This arm joins the right drive wheel of a small robot to its front caster, and swings so that both follow the floor. Datum: x aft from the wheel axle, y outward from the centreline, z from the floor.

Everything hangs from a level face at z = 90:
- the caster's M10 stem at x = -124, y = 62;
- the motor clamp, on four M6 screws from above at x = ±14, y = 93 and 106;
- two steel pivot lugs at x = -62, y = 46 and 102.5, pivot height 68.

The keel ends at y = 37 and the motor brake begins at 117. A base plate lies above at z = 133, from x = -100 aft. The wheel end must rise 3.4° and may then stop against the plate. A motor lead hangs behind, its nearest side at x = 37 when level. The tyre, at y = 153, may carry 430 N. Sixty a year, used indoors.

The tyre stands well outside the pivot, so the arm is twisted as well as bent. A closed tube resists both, and its flat underside takes caster, clamp and lugs. I saw 162 mm of 76 x 38 x 2 mm stainless 304 tube, to which the lugs can be welded.

About the tube's middle, 430 N x 75.5 mm = 32 N m of twist gives only 3 MPa of shear. Width, not strength, sets the section: it must span the caster stem and the clamp, yet fit between keel and brake. It occupies y = 39.5 to 115.5.

The top lies 5 mm under the base plate. The rear end, at x = 24, meets the plate at 3.4° and so forms the stop; it also leaves 13 mm to the lead when level.

The M6 screws pass 6.6 mm holes in the bottom wall. Above them, 10.5 mm holes let their heads and the key through. The outer side has one 10 mm hole.

The model, in CadQuery:

```python
"""Right rocker tube.

x runs aft from the wheel axle, as in the brief; y and z start at the tube's middle, which is the brief's y = 77.5 and z = 109.
"""

import cadquery as cq

TUBE_WALL, TUBE_R = 2, 4
ROCKER_W = 76
ROCKER_H = 38
ROCKER_Y = 77.5
ROCKER_X0 = -138
ROCKER_X1 = 24  # at full droop its edge stays 6 clear of the motor's lead
ROCKER_HOLE = (-42, 6, 10)  # x, above the tube's middle, diameter
CLAMP_X, CLAMP_YS, ACCESS_D = 14, (93, 106), 10.5
CASTER_X = 124
CASTER_Y = 62
M6_HOLE = 6.6
STEM_HOLE = 10.5
SIDES = (-1, 1)


def rounded_bar(w, h, r):
    return (
        cq.Workplane("XY", origin=(ROCKER_X0, 0, 0))
        .box(ROCKER_X1 - ROCKER_X0, w, h, centered=(False, True, True))
        .edges("|X")
        .fillet(r)
    )


side = 1
depth = TUBE_WALL + 1
clamp = [(s * CLAMP_X, side * (y - ROCKER_Y)) for s in SIDES for y in CLAMP_YS]

tube = rounded_bar(ROCKER_W, ROCKER_H, TUBE_R).cut(
    rounded_bar(ROCKER_W - 2 * TUBE_WALL, ROCKER_H - 2 * TUBE_WALL, TUBE_R - TUBE_WALL)
)

bottom = cq.Workplane("XY", origin=(0, 0, -ROCKER_H / 2))
top = cq.Workplane("XY", origin=(0, 0, ROCKER_H / 2))
outer_side = cq.Workplane("XZ", origin=(0, side * ROCKER_W / 2, 0))

stem_hole = (
    bottom.center(-CASTER_X, side * (CASTER_Y - ROCKER_Y))
    .circle(STEM_HOLE / 2)
    .extrude(depth)
)
rocker_hole = (
    outer_side.center(ROCKER_HOLE[0], ROCKER_HOLE[1])
    .circle(ROCKER_HOLE[2] / 2)
    .extrude(side * depth)
)
clamp_holes = bottom.pushPoints(clamp).circle(M6_HOLE / 2).extrude(depth)
access_holes = top.pushPoints(clamp).circle(ACCESS_D / 2).extrude(-depth)

result = tube.cut(stem_hole).cut(rocker_hole).cut(clamp_holes).cut(access_holes)
```
